Housing for a pump's flow regulator, on a flat casing pad. Coordinates: length from its front face / side from the shaft's plane / height above the pad, in mm.

The casing has M8 threads at 30/+47, 54/-36 and 119/±42. Its 5 mm oil ways, up to 343 bar, are at 30/-33, 14/+33, 30/+33 and 42/0.

Lengthwise it holds a 24 mm spool sleeve (0/42, to length 60), a 24 mm compensator case (+20/21, to 52) and two 12 mm rods (±20/21). The rods' 26 mm spring seats stand at 96 and move 6 mm rearward. Behind them come their springs, then 27 mm adjusters that seal with O-rings, up to the rear face at 140. Leakage behind the compensator must not push its rod.

Two levers hang from a 6 mm cross pin at length 86.7, height 53. A third, 4 mm thick, reaches into the casing, where its foot swings 25 mm rearward. Covers close both ends and the side at +56.

Mineral oil to 95 °C, outdoors; 3,000 a year.

So many rooms and bosses in one pressure-tight piece suit a ductile iron sand casting. One core forms the lever room, which is then milled to 29 x 38 mm and 62 mm high. A 10 mm wide slot behind it gives the third lever room to swing.

Sleeve and case seal by close fit, so their 24 mm bores are honed. Between them stay 5 mm of iron. The rods run in reamed 12 mm bores, and the springs in 27 mm rooms.

Oil that leaks past the compensator collects in a small room behind its case. A 3 mm drilling drains it to the lever room. Without it, every 10 bar there would push the 12 mm rod with 113 N.

Each oil way has an O-ring in an 11 mm counterbore in the foot. At 343 bar the four lift the body with 4 × 95 mm² × 34.3 MPa = 13 kN, mainly on the two front M8 screws. A larger O-ring surrounds the levers' opening.

The model, in FreeCAD:

```python
"""Regulator body.

x runs rearward and is 70 at the front face; y is the side from the shaft's plane; z runs up and is 175 at the pad.
"""

import FreeCAD as App
import Part
from FreeCAD import Vector
from math import radians, tan

PAD_Z = 175
STOCK = 3
DRAFT = 1.2
LEAD_IN = 1.2
LEAD_ANGLE = 30
PIN_GRIP = 0.01
PLUG_DEPTH = 10
POINT, GUN_POINT = 0.5 / tan(radians(70)), 0.3  # length of a 140 degree drill's point and of a gun drill's, in diameters
FULL_TILT = 16.6
PIVOT_X = 185
ARM_Z = 95
LEVER_X = PIVOT_X - ARM_Z * tan(radians(FULL_TILT))
WAY_D = 5
WAY_Y = 33
OWN_X = 100
OTHER_X = 84
CONTROL_X = 112
BODY_X = 70
BODY_END = 210
BODY_TOP = 246
BODY_SIDE_Y = 56
TALL_SCREWS, TALL_SEAT_Z = [(100, 47), (124, -36)], 231
SHORT_SCREWS, SHORT_SEAT_Z = [(189, 42), (189, -42)], 211
PORT_COVER_SCREWS = [(27, 224), (-30, 213), (0, 183), (-36, 183)]
SPRING_COVER_SCREWS = [(-40, 183), (-3, 182), (-7, 210), (44, 206)]
SIDE_COVER_AT = (143, 205)
SIDE_COVER_SCREWS = [(x, z) for x in (-21, 21) for z in (-22, 22)]
FULCRUM_Z, LINK_Z = 228, 209
SPOOL_Z = 217
SLEEVE_D = 24
SLEEVE_END = 130
ROD_Y = 20
ROD_Z = 196
ROD_D = 12
CASE_END = 122
SEAT_X = 166
ROOM_D = 27
PIVOT_PIN_D = 6
PORT_RING = (7, 2)
PILOT_RING = (14, 2)
SLEEVE_RING = (25, 1.5)
WINDOW_RING = (72, 2)
SQUEEZED, GROOVE_WIDTH = 0.78, 1.35
UP, DOWN = Vector(0, 0, 1), Vector(0, 0, -1)
OUT, IN = Vector(1, 0, 0), Vector(-1, 0, 0)
FAR, NEAR = Vector(0, 1, 0), Vector(0, -1, 0)
M6 = (6, 1)
M8F = (8, 1)
M14F = (14, 1.5)
G14 = (13.16, 1.337)


def bored(places, way, d, depth):
    """Flat-bottomed holes that start at places and go along way."""
    return [Part.makeCylinder(d / 2, depth, Vector(*at), way) for at in places]


def drilled(places, way, d, depth, point=POINT):
    """Holes that end in the drill's point."""
    holes = []
    for at in places:
        start = Vector(*at)
        tip = Part.makeCone(d / 2, 0, point * d, start + way * depth, way)
        holes.append(Part.makeCylinder(d / 2, depth, start, way).fuse(tip))
    return holes


def tapped(places, way, thread, depth):
    d, pitch = thread
    return bored(places, way, d, depth) + drilled(places, way, round(d - pitch, 1), depth + 2 * pitch)


def plugged(places, way):
    """The mouth of an oil way, tapped for a taper plug."""
    return tapped(places, way, M8F, PLUG_DEPTH)


def ring_seat(places, way, ring):
    """A counterbore for an O-ring round a hole."""
    return bored(places, way, ring[0] + 2 * ring[1], SQUEEZED * ring[1])


def lead_in(places, way, d):
    """The chamfer that lets an O-ring into a bore."""
    return [Part.makeCone(mouth_d(d) / 2, d / 2, LEAD_IN, Vector(*at), way) for at in places]


def mouth_d(d):
    return d + 2 * LEAD_IN * tan(radians(LEAD_ANGLE))


def gland_sizes(ring):
    """Inner and outer diameter and depth of a groove in a face."""
    return ring[0], ring[0] + 2 * GROOVE_WIDTH * ring[1], SQUEEZED * ring[1]


def gland(at, way, ring):
    """An O-ring's groove in a face."""
    inner, outer, depth = gland_sizes(ring)
    groove = Part.makeCylinder(outer / 2, depth, Vector(*at), way)
    return [groove.cut(Part.makeCylinder(inner / 2, depth, Vector(*at), way))]


def at_x(x, points):
    return [(x, y, z) for y, z in points]


def at_y(y, points):
    return [(x, y, z) for x, z in points]


def at_z(z, points):
    return [(x, y, z) for x, y in points]


def box_corners(u0, v0, u1, v1, r=0):
    return [(u0, v0, r), (u1, v0, r), (u1, v1, r), (u0, v1, r)]


def outline(corners, inset=0):
    """Draws a polygon with rounded corners, given counterclockwise, moved in by inset."""
    points = [Vector(c[0], c[1], 0) for c in corners]
    bends = []
    for i, (u, v, *radius) in enumerate(corners):
        before = (points[i] - points[i - 1]).normalize()
        after = (points[(i + 1) % len(points)] - points[i]).normalize()
        inward = (UP.cross(before) + UP.cross(after)) * (1 / (1 + before.dot(after)))
        corner = points[i] + inward * inset
        if any(radius):
            turn = 1 if before.cross(after).z > 0 else -1  # -1 in a hollow corner
            r = radius[0] - turn * inset
            centre = corner + inward * (turn * r)
            bends.append([
                centre - UP.cross(before) * (turn * r),
                centre + (corner - centre).normalize() * r,
                centre - UP.cross(after) * (turn * r),
            ])
        else:
            bends.append([corner])
    edges = []
    for i, bend in enumerate(bends):
        edges.append(Part.LineSegment(bends[i - 1][-1], bend[0]).toShape())
        if len(bend) == 3:
            edges.append(Part.Arc(*bend).toShape())
    return Part.Wire(edges)


def drafted(corners, *stations):
    """Lofts an outline in x and z through stations along y, with draft from the parting plane at y = 0."""
    sections = []
    for y in stations:
        section = outline(corners, abs(y) * tan(radians(DRAFT)))
        section.rotate(Vector(0, 0, 0), OUT, 90)
        section.translate(Vector(0, y, 0))
        sections.append(section)
    return Part.makeLoft(sections, True, True)


def pocket(floor, corners, depth=200):
    """What is cut away below a floor."""
    return Part.Face(outline(corners)).translated(Vector(0, 0, floor)).extrude(DOWN * depth)


WINDOW_X = 166
BOSS_Y, LEVER_BOSS_Y, GAUGE, BLEED, SIDE_WINDOW = -50, -54, (104, 190), (88, 201), (156, 213)
BODY_PORTS = [(OWN_X, -WAY_Y), (OWN_X, WAY_Y), (OTHER_X, WAY_Y), (CONTROL_X, 0)]
BODY_CUTS = {
    "lever room": [pocket(237, box_corners(143, -19, 172, 19, 8.5))],
    "fork room": [pocket(210, box_corners(160, -5, 194, 5, 4.5))],
    "sleeve bore": bored([(BODY_X, 0, SPOOL_Z)], OUT, SLEEVE_D, SLEEVE_END - BODY_X),
    "spool way": drilled([(BODY_X, 0, SPOOL_Z)], OUT, 14, 76),
    "case bore": bored([(BODY_X, ROD_Y, ROD_Z)], OUT, SLEEVE_D, CASE_END - BODY_X),
    # Oil that leaks past the compensator runs into the lever room, so that it can't press on the rod.
    "leak room": bored([(BODY_X, ROD_Y, ROD_Z)], OUT, SLEEVE_D - 2, CASE_END - BODY_X + 3),
    "leak drain": drilled([(CASE_END, ROD_Y - 9.3, ROD_Z)], OUT, 3, 31, GUN_POINT),
    "spring rooms": bored([(BODY_END, y, ROD_Z) for y in (ROD_Y, -ROD_Y)], IN, ROOM_D, BODY_END - SEAT_X + 1),
    "adjuster lead-ins": lead_in([(BODY_END, y, ROD_Z) for y in (ROD_Y, -ROD_Y)], IN, ROOM_D),
    "rod bores": bored([(BODY_X, y, ROD_Z) for y in (ROD_Y, -ROD_Y)], OUT, ROD_D, 98),
    "sleeve rings": ring_seat([(BODY_X, 0, SPOOL_Z), (BODY_X, ROD_Y, ROD_Z)], OUT, SLEEVE_RING),
    "pilot ring": ring_seat([(BODY_X, -ROD_Y, ROD_Z)], OUT, PILOT_RING),
    "side window": drilled(at_y(BODY_SIDE_Y, [SIDE_WINDOW]), NEAR, 14, 40),
    "side ring": ring_seat(at_y(BODY_SIDE_Y, [SIDE_WINDOW]), NEAR, PILOT_RING),
    "foot ring": gland((WINDOW_X, 0, PAD_Z), UP, WINDOW_RING),
    "port rings": ring_seat(at_z(PAD_Z, BODY_PORTS), UP, PORT_RING),
    "servo supply": drilled(at_z(PAD_Z, BODY_PORTS[:1]), UP, WAY_D, 45),
    "both deliveries": drilled(at_z(PAD_Z, BODY_PORTS[1:3]), UP, WAY_D, 26),
    "large end way": drilled(at_z(PAD_Z, BODY_PORTS[3:]), UP, WAY_D, 34),
    "boss seats": bored(at_y(BOSS_Y - 4, [GAUGE, (OWN_X, SPOOL_Z)]), FAR, 26, 4),
    "cross way": drilled([(OWN_X, BOSS_Y, SPOOL_Z)], FAR, 6, 40),
    "cross plug": tapped([(OWN_X, BOSS_Y, SPOOL_Z)], FAR, M14F, 12),
    "gauge port": tapped(at_y(BOSS_Y, [GAUGE]), FAR, G14, 14),
    "bleed seat": bored(at_y(BOSS_Y - 4, [BLEED]), FAR, 11, 11),
    "pilot bleed": drilled(at_y(-43, [BLEED]), FAR, 3, 22),  # ends on the pilot piston's flank, unused
    "bleed plug": plugged(at_y(-43, [BLEED]), FAR),
    "spare plug": plugged([(203, 51, 184)], NEAR),  # for a control that this pump doesn't carry
    "lever plugs": tapped([(LEVER_X, LEVER_BOSS_Y, z) for z in (FULCRUM_Z, LINK_Z)], FAR, M14F, 12),
    "pin ways": drilled([(LEVER_X, LEVER_BOSS_Y, FULCRUM_Z)], FAR, 8, 24),
    "link pin way": drilled([(LEVER_X, LEVER_BOSS_Y, LINK_Z)], FAR, 8, 37),
    "fulcrum": bored([(LEVER_X, LEVER_BOSS_Y, FULCRUM_Z)], FAR, PIVOT_PIN_D - 2 * PIN_GRIP, 77),
    "tall seats": bored(at_z(BODY_TOP, TALL_SCREWS), DOWN, 15, BODY_TOP - TALL_SEAT_Z),
    "short seats": bored(at_z(BODY_TOP, SHORT_SCREWS), DOWN, 15, BODY_TOP - SHORT_SEAT_Z),
    "screw holes": drilled(at_z(BODY_TOP, TALL_SCREWS + SHORT_SCREWS), DOWN, 9, BODY_TOP - PAD_Z + 0.5),
    "port cover screws": tapped(at_x(BODY_X, PORT_COVER_SCREWS), OUT, M6, 14),
    "spring cover screws": tapped(at_x(BODY_END, SPRING_COVER_SCREWS), IN, M6, 10),
    "side cover screws": tapped([(SIDE_COVER_AT[0] + x, BODY_SIDE_Y, SIDE_COVER_AT[1] + z)
                                 for x, z in SIDE_COVER_SCREWS], NEAR, M6, 14),
}


def lever_slot(y, r):
    """The outline of the lever boss, round the fulcrum and the link pin."""
    high, low = Vector(LEVER_X, y, FULCRUM_Z), Vector(LEVER_X, y, LINK_Z)
    side, end = OUT * r, UP * r
    return Part.Wire([
        Part.Arc(high + side, high + end, high - side).toShape(),
        Part.LineSegment(high - side, low - side).toShape(),
        Part.Arc(low - side, low - end, low + side).toShape(),
        Part.LineSegment(low + side, high + side).toShape(),
    ])


def body_pattern():
    start, end, foot = BODY_X - STOCK, BODY_END + STOCK, PAD_Z - STOCK

    def step(x, z, r):
        return [(start, foot), (x, foot), (x, z, r), (start, z)]

    pattern = drafted(step(end, 218, 2), -32, 0, 32)  # spring rooms
    pattern = pattern.fuse(drafted(step(180, 235, 6), -44, 0, BODY_SIDE_Y + 2))
    crown = drafted([*step(194, BODY_TOP, 10)[:3], (138, BODY_TOP, 30), (118, 241, 30), (start, 241)], -27, 0, 27)
    rims = [e for e in crown.Edges if abs(e.CenterOfMass.y) > 26 and e.CenterOfMass.z > 235]
    pattern = pattern.fuse(crown.makeFillet(7, rims))  # it rises over the levers

    # a level foot, within the stock that is machined off
    pattern = pattern.cut(Part.makeBox(200, 200, 20, Vector(start - 20, -100, foot + 2 - 20)))
    # the corners beside the crown, where the spring rooms meet the taller step
    corners = [e for e in pattern.Edges
               if 179 < e.CenterOfMass.x < 180 and 27.1 < abs(e.CenterOfMass.y) < 32.1 and PAD_Z < e.CenterOfMass.z < 218]
    pattern = pattern.makeFillet(2, corners)

    lever_boss_l = 2 - LEVER_BOSS_Y - 30
    lumps = [
        drafted(box_corners(174, foot, end, 214.5), -50, 0, 51),  # feet of the outer screws
        drafted([(138, foot), (178, foot), (178, 195), (138, 195, 4)], -49, 0),
        Part.makeLoft([lever_slot(-30, 11),
                       lever_slot(-30 - lever_boss_l, 11 - lever_boss_l * tan(radians(2)))], True, True),
        Part.makeCone(12, 11, 30, Vector(LEVER_X, 0, FULCRUM_Z), NEAR),
    ]
    for at in at_y(-40, [GAUGE, (OWN_X, SPOOL_Z)]):
        lumps.append(Part.makeCone(12.5, 11.5, 12, Vector(*at), NEAR))
    lumps.append(Part.makeCylinder(6, 40, Vector(172, -42, 190)))  # rib beside the lever boss
    lumps.append(Part.makeCylinder(11, 213 - foot - 1.2, Vector(*SHORT_SCREWS[1], foot + 1.2)))
    for lump in lumps:
        pattern = pattern.fuse(lump)
    return pattern


def body_core():
    """The lever room, with its print."""
    return pocket(234, box_corners(146, -16, 169, 16, 6), 105)


# foot, cover faces and lever boss
piece = body_pattern().common(Part.makeBox(BODY_END - BODY_X, BODY_SIDE_Y - LEVER_BOSS_Y, 100,
                                           Vector(BODY_X, LEVER_BOSS_Y, PAD_Z)))
piece = piece.cut(body_core())
for tools in BODY_CUTS.values():
    for tool in tools:
        piece = piece.cut(tool)

result = piece
Part.show(result)
```
